Two sealed ball bearings, 12 x 28 x 8 mm, carry a small gear shaft in a robot's wrist. Their outer rings rest against the two sides of a shoulder in the housing. With the first side as zero, the second is at 27 mm, and the bore between them is 24 mm. Design what holds the inner rings apart on the 12 mm shaft. Those rings are about 17 mm across outside, and the seals begin there. A screw at the shaft's end clamps the whole stack with about 3.1 kN. The shaft turns at up to 2,600 rpm in both directions, and the bearings mustn't be preloaded by more than a trace. Each robot has two such shafts, which makes 2,000 pieces a year.

The length is the whole job. It must equal the housing's shoulder, 27 mm, or tightening the screw would load the balls sideways. I hold the end faces within 0.02 mm of their place.

The rest is a plain sleeve. Outside it is 16 mm, just under the inner rings' 17, so it can't rub on the seals, and it clears the 24 mm bore by 4 mm all round. The hole is 12.2 mm, which slides over the shaft without locating on it.

The ring that is left has 84 mm². 3.1 kN press it with 37 MPa, so C45 hardly shortens.

16 mm is a size of bright bar, so the outside stays as bought. The lathe only faces, drills and chamfers the ends by 0.3 mm; a burr there would tilt a bearing.

The part in CadQuery (millimetres):

```python
"""Cross spacer, along Z. The shoulder's first side, the brief's zero, is at z = 34 here, and the second at z = 61."""

import cadquery as cq

start, end = 34, 61  # the shoulder runs from z = 34 to z = 61
outside, inside = 16, 12.2  # the gear's screw clamps the inner rings on it
lead = 0.3

result = (
    cq.Workplane("XY", origin=(0, 0, start))
    .circle(outside / 2)
    .circle(inside / 2)
    .extrude(end - start)
    .edges("%CIRCLE")
    .chamfer(lead)
)
```
